Large petals are cupped with a heated ball, the biggest in its set. It must be at least 22 mm across.

Interfaces, measured up from the shoulder of its 6 mm copper stem:

- An M4 x 0.7 stud, 6 mm high: a relief 3 mm across for 1.2 mm, then thread, with the last 0.5 mm chamfered. The shoulder's edge is broken by 0.15 mm.
- In storage a 20 mm ball stands alongside, its axis 25 mm away and its centre 7.5 mm up. Each can lean 0.7 mm towards the other, and they must not touch.

The stem passes heat at 3.2 K/W from an iron at 200 °C, and the ball should reach 150 °C within five minutes. It is tightened to 0.6 N m and pushed with 30 N, along or across. 150 a year.

At 25 mm the ball clears its neighbour by 2.9 mm upright and about 1.5 mm when both lean.

It is turned from free-cutting brass C360 bar, drilled, tapped and polished. It weighs about 68 g and stores 26 J/K. Through 3.2 K/W that gives about 2 minutes to 150 °C before losses, so it can stay solid.

The sphere is cut flat 12.1 mm below its centre, which leaves a seat 6 mm across to match the shoulder. There is no collar, since a ball 24.6 mm high has ample depth for the thread. The hole is drilled 12 mm and tapped 9 mm. After the tap's lead of 1.75 mm, 7.25 mm of full thread remains, and the stud needs 5.5 mm. A 0.1 mm chamfer at the mouth keeps burrs off the seat, which must close fully to pass heat.

CAD program (CadQuery, mm):

```python
"""Head 25."""

from math import radians, sqrt, tan
import cadquery as cq

SHANK_D = 6  # drawn rod, h9, for the 6 mm socket of a flower iron
THREAD_D, THREAD_DRILL = 4, 3.3  # M4
DRILL_POINT = 140
THREAD_MOUTH = 0.1  # chamfer that keeps the tap's burr off a head's seat
HEAD_D = 25
TAPPED, DRILLED = 9, 12  # depths leave room for a tap's lead of 2.5 pitches


def drop(ball_d, neck_d):
    """How far under its centre a ball meets its neck."""
    return sqrt(ball_d**2 - neck_d**2) / 2


def drill_point(d):
    return d / 2 / tan(radians(DRILL_POINT / 2))


centre = drop(HEAD_D, SHANK_D)

ball = (
    cq.Workplane("XZ")
    .lineTo(SHANK_D / 2, 0)
    .threePointArc((HEAD_D / 2, centre), (0, centre + HEAD_D / 2))
    .close()
    .revolve(360, (0, 0), (0, 1))
)

bore = (
    cq.Workplane("XZ")
    .polyline([
        (0, 0),
        (THREAD_D / 2, 0),
        (THREAD_D / 2, TAPPED),
        (THREAD_DRILL / 2, TAPPED),
        (THREAD_DRILL / 2, DRILLED),
        (0, DRILLED + drill_point(THREAD_DRILL)),
    ])
    .close()
    .revolve(360, (0, 0), (0, 1))
)

result = (
    ball.cut(bore)
    .faces("<Z")
    .edges(cq.selectors.RadiusNthSelector(0))
    .chamfer(THREAD_MOUTH)
)
```
